A rock crawler's gearbox has two nylon halves, and the plate clamped between them carries the motor. Positions are (across, up) in mm from the ground under the vehicle's middle. The motor, 24.4 mm across, sits on the front face at (9, 99), with a 6.4 mm pilot and two M2.5 threads 3.5 mm deep, 17 mm apart, at any angle; its screws are 6 mm long. Behind the plate its pinion drives a 20.7 mm gear at (-3.34, 93.53), whose shaft runs in a flanged 6 x 2.5 mm bearing, loaded with 15 N. A shaft with a 7.3 mm pinion is put through at (-6.89, 81.02) and a 4.9 mm shaft at (0, 70). The halves' 2 mm dowels are at (-13.5, 68.5) and (9, 80.5), their 2 mm screws at (-16.5, 91.5), (14, 72) and (-12.5, 63). The motor gets hot. 20 a year.

The gear mesh depends on the distance from motor to first shaft, 13.5 mm, so both seats belong in one piece that stays stiff when the motor is hot. That rules out nylon. Aluminium also draws heat from the motor.

The plate is laser cut from 3 mm sheet. At that thickness the 6 mm screws reach 3 mm into threads 3.5 mm deep; a 2 mm plate would let them bottom. The laser cuts the outline, rounded over the gears and webbed to the bosses. Seats for pilot, bearing and dowels are reamed: 6.47 mm centres the motor, 5.99 mm holds the bearing, 1.98 mm grips the dowels.

The motor's screws lie square to the line between motor and first shaft. On that line one head would sit under the gear; here the heads clear it by over 3 mm. Holes of 8 and 6 mm let the other shafts through.

CAD program (build123d, mm):

```python
"""Motor plate, laid flat: x is across, y is up from the ground, and z runs rearward from the front face, where the motor sits."""

from functools import cache
from math import acos, atan2, cos, degrees, hypot, radians, sin
from build123d import *

M2_CLEAR = 2.2
M25_CLEAR = 2.7
MF63 = (3, 6, 2.5, 7.2, 0.6, 4)
MOTOR = (9, 99)
MOTOR_D = 24.4
MOTOR_HOLES = 17
PILOT_SEAT = 6.47
MODULE = 0.5
MOTOR_TEETH, PINION_TEETH, GEAR_TEETH = 14, 12, 40
OUTPUT = (0, 70)
LAY2_ANGLE = 122
MOTOR_PLATE_T = 3
LOBE_R = 12.4
CASE_SCREWS, CASE_DOWELS, BOSS_R = [(-16.5, 91.5), (14, 72), (-12.5, 63)], [(-13.5, 68.5), (9, 80.5)], 2.7
PIN_D = 2
PRESSED = -0.02


def toward(start, angle, distance):
    return start[0] + distance * cos(radians(angle)), start[1] + distance * sin(radians(angle))


def bearing_of(start, end):
    return degrees(atan2(end[1] - start[1], end[0] - start[0]))


def meeting(a, from_a, b, from_b):
    """The point at these distances from a and from b, to the left of the line from a to b."""
    span = hypot(b[0] - a[0], b[1] - a[1])
    return toward(a, bearing_of(a, b) + degrees(acos((from_a**2 + span**2 - from_b**2) / (2 * from_a * span))), from_a)


LAY2 = toward(OUTPUT, LAY2_ANGLE, MODULE * (PINION_TEETH + GEAR_TEETH) / 2)
LAY1 = meeting(LAY2, MODULE * (PINION_TEETH + GEAR_TEETH) / 2, MOTOR, MODULE * (MOTOR_TEETH + GEAR_TEETH) / 2)
MOTOR_CLOCK = bearing_of(LAY1, MOTOR) + 90
MOTOR_SCREWS = [toward(MOTOR, MOTOR_CLOCK, way * MOTOR_HOLES / 2) for way in (1, -1)]
STANDING = (Align.CENTER, Align.CENTER, Align.MIN)
CUT = Mode.SUBTRACT


def peg(d, start, end, mode=Mode.ADD):
    """A cylinder, or a hole, from one point to another."""
    way = Vector(end) - Vector(start)
    with Locations(Plane(start, z_dir=way)):
        Cylinder(d / 2, way.length, align=STANDING, mode=mode)


def seat(d, start, end, lead=0.3, fit=PRESSED):
    """A reamed hole with a lead-in at its mouth."""
    d += fit
    peg(d, start, end, CUT)
    with Locations(Plane(start, z_dir=Vector(end) - Vector(start))):
        Cone(d / 2 + lead, d / 2, lead, align=STANDING, mode=CUT)


def belt(plane, *circles):
    """The outline that a belt round these (centre, radius) circles takes."""
    with BuildSketch(plane) as outline:
        touching = []
        for a, ra in circles:
            with Locations(a):
                Circle(ra)
            for b, rb in circles:
                span = hypot(b[0] - a[0], b[1] - a[1])
                if span > abs(ra - rb):
                    turn = bearing_of(a, b) - degrees(acos((ra - rb) / span))
                    if all((c[0] - a[0]) * cos(radians(turn)) + (c[1] - a[1]) * sin(radians(turn)) + rc <= ra + 1e-6 for c, rc in circles):
                        touching.append((turn % 360, toward(a, turn, ra), toward(b, turn, rb)))
        Polygon(*[p for _, *ends in sorted(touching) for p in ends], align=None)
    return outline.sketch


def across(x):
    """A sketch plane across the vehicle, in the vehicle's own axes: y is across and z is up. The plate, laid flat, doesn't use it."""
    return Plane.YZ.offset(x)


CASE_BOSSES = [(at, BOSS_R) for at in CASE_SCREWS + CASE_DOWELS]
PLATE_LOBES = [(MOTOR, MOTOR_D / 2), (LAY1, LOBE_R), (LAY2, LOBE_R), (OUTPUT, LOBE_R)]
MOTOR_PLATE_HOLES = [(LAY2, 8), (OUTPUT, 6), *((at, M25_CLEAR) for at in MOTOR_SCREWS), *((at, M2_CLEAR) for at in CASE_SCREWS[1:] + CASE_SCREWS[:1])]


def case_outline(x, lobes, plane=None):
    """Round lobes over the gears, webbed to the bosses of the screws and dowels."""
    with BuildSketch(plane or across(x)) as outline:
        add(belt(Plane.XY, *lobes))
        add(belt(Plane.XY, (LAY2, LOBE_R - 4), (OUTPUT, LOBE_R - 5), *CASE_BOSSES[1:]))
        add(belt(Plane.XY, (LAY1, LOBE_R - 4), (LAY2, LOBE_R - 4), CASE_BOSSES[0]))
    return outline.sketch


@cache
def make_motor_plate():
    with BuildPart() as plate:
        extrude(case_outline(0, PLATE_LOBES, Plane.XY), MOTOR_PLATE_T)
        for at, d in [*MOTOR_PLATE_HOLES, (LAY1, MF63[1] + PRESSED / 2), *((at, PIN_D + PRESSED) for at in CASE_DOWELS)]:
            peg(d, (*at, 0), (*at, MOTOR_PLATE_T), CUT)
        seat(PILOT_SEAT, (*MOTOR, 0), (*MOTOR, MOTOR_PLATE_T), fit=0)
    return plate.part


result = make_motor_plate()
```
